- Joins a servo motor to the back of a robot's shoulder reducer and keeps both on one axis. 400 a year.
- Datum: the motor's face, z = 0.
- Motor: 130 mm square, pilot 110 × 5 mm, four M8 × 25 screws on a 145 mm circle through its 12 mm flange. It weighs 11 kg, is 222 mm long, and peaks at 45 N m.
- Reducer: rear face at z = 24, with a 164 mm bore, an O-ring just outside that, and six M5 threads on a 182 mm circle.
- The input gear's sleeve, 35 mm across, turns in the middle. The reducer's grease must not reach the motor; a 35 × 52 × 7 shaft seal is at hand.
- Fresh grease comes by a hose with an M6 fitting, 11 mm across, beside the motor.
- The assembled drive goes in through a 196 mm bore.

Everything here is round and must share one axis, so it is turned from 6061-T6 bar. The loads are small for screws of this size, and aluminium saves weight.

A 110 mm bore, 6 mm deep, takes the motor's pilot. On the other side a spigot of 163.98 mm, 4 mm high, enters the reducer. The seal sits between them in a 52 mm bore. The outside is 195 mm, which just passes the 196 mm bore.

The six M5 heads are sunk 6 mm, and lie 1 mm below the motor's face. The motor's M8 holes are drilled 18 mm deep where the metal is 21 thick, so they stay blind and no grease creeps out along the threads. The grease hole does go through, at 72 mm from the axis: the fitting clears the motor's side by 1.5 mm there, and the grease comes out inside the spigot.

The part in FreeCAD (millimetres):

```python
"""J2 motor flange."""

import math
import FreeCAD as App
import Part
from FreeCAD import Vector

LEAD_IN = 0.5  # chamfer on bores and turned edges
TIGHT = 0.02  # off the diameter of the spigot, for a close fit in the reducer's bore
PITCH = {3: 0.5, 4: 0.7, 5: 0.8, 6: 1, 8: 1.25, 10: 1.5, 12: 1.75, 14: 2, 16: 2}
TAP_DRILL = {3: 2.5, 4: 3.3, 5: 4.2, 6: 5, 8: 6.8, 10: 8.5, 12: 10.2, 14: 12, 16: 14}
CLEARANCE = {3: 3.4, 4: 4.5, 5: 5.5, 6: 6.6, 8: 9, 10: 11, 12: 13.5, 14: 15.5}
COUNTERBORE = {3: 6.5, 4: 8, 5: 10, 6: 11, 8: 15, 10: 18, 12: 20, 14: 24}


def polar(r, angles):
    return [(r * math.cos(math.radians(a)), r * math.sin(math.radians(a))) for a in angles]


def ring(pcd, count, start=0):
    return polar(pcd / 2, [start + 360 * k / count for k in range(count)])


# Housed AC servo motor, 2.3 kW, J2. Its flange lies on z = 0, its shaft points to +z.
MOTOR_SQUARE = 130
MOTOR_FLANGE = 12  # thickness
MOTOR_PILOT = 110
MOTOR_PILOT_H = 5
MOTOR_PCD = 145
MOTOR_SCREW = 8
MOTOR_SCREW_L = 25

# Two-stage cycloidal reducer with its motor flange
UNIT_PILOT = 196
ADAPTER = 24  # thickness of the motor flange
SPIGOT = 164  # of the motor flange, in the back of the case

SPIGOT_H = 4
INPUT_D = 35
INPUT_SEAL = (35, 52, 7)
INLET_HOSE = (6, 6, 5, 11, 19)


def spin(profile):
    """Revolves (r, z) about the z axis."""
    points = [Vector(r, 0, z) for r, z in profile]
    face = Part.Face(Part.makePolygon(points + points[:1]))
    return face.revolve(Vector(0, 0, 0), Vector(0, 0, 1), 360)


def chamfered(profile):
    """An anticlockwise (r, z) profile with its outside corners broken."""
    out = []
    for a, b, c in zip(profile[-1:] + profile[:-1], profile, profile[1:] + profile[:1]):
        a, b, c = Vector(*a), Vector(*b), Vector(*c)
        u, v = (b - a).normalize(), (c - b).normalize()
        corner = b.x > 0 and u.cross(v).z > 0.99
        out += [(p.x, p.y) for p in ((b - u * LEAD_IN, b + v * LEAD_IN) if corner else (b,))]
    return out


def clearance(points, d, sink):
    """Holes right through the flange, with counterbores from z = 0."""
    holes = []
    for x, y in points:
        holes.append(Part.makeCylinder(CLEARANCE[d] / 2, ADAPTER - sink, Vector(x, y, sink)))
        holes.append(Part.makeCylinder(COUNTERBORE[d] / 2, sink, Vector(x, y, 0)))
    return holes


def tapped(points, d, length, grip, port=0):
    """Threads up from z = 0. port: depth of a passage that is drilled on from the thread."""
    thread = math.ceil(length - grip + 1.5 * PITCH[d])
    drilled = port or thread + math.ceil(2 * PITCH[d])
    holes = []
    for x, y in points:
        holes.append(Part.makeCylinder(d / 2, thread, Vector(x, y, 0)))
        holes.append(Part.makeCylinder(TAP_DRILL[d] / 2, drilled, Vector(x, y, 0)))
    return holes


def adapter_profile():
    """Its spigot and the motor's pilot keep the input gear on the reducer's axis."""
    r, top, pilot = UNIT_PILOT / 2 - 0.5, ADAPTER, MOTOR_PILOT / 2
    seal_z, spigot, relief = top - 3 - INPUT_SEAL[2], (SPIGOT - TIGHT) / 2, SPIGOT / 2 - 3
    return chamfered([
        (pilot, 0), (r, 0), (r, top), (spigot, top),
        (spigot, top + SPIGOT_H), (relief, top + SPIGOT_H), (relief, top - 3),
        (INPUT_SEAL[1] / 2, top - 3), (INPUT_SEAL[1] / 2, seal_z),
        (INPUT_D / 2 + 3, seal_z), (INPUT_D / 2 + 3, MOTOR_PILOT_H + 1), (pilot, MOTOR_PILOT_H + 1),
    ])


flange = spin(adapter_profile())
holes = clearance(ring(UNIT_PILOT - 14, 6), 5, sink=6)
holes += tapped(ring(MOTOR_PCD, 4, 45), MOTOR_SCREW, MOTOR_SCREW_L, MOTOR_FLANGE)
holes += tapped([(MOTOR_SQUARE / 2 + 7, 0)], *INLET_HOSE[1:3], 0, port=ADAPTER - 2)
for hole in holes:
    flange = flange.cut(hole)

result = flange.removeSplitter()
Part.show(result)
```
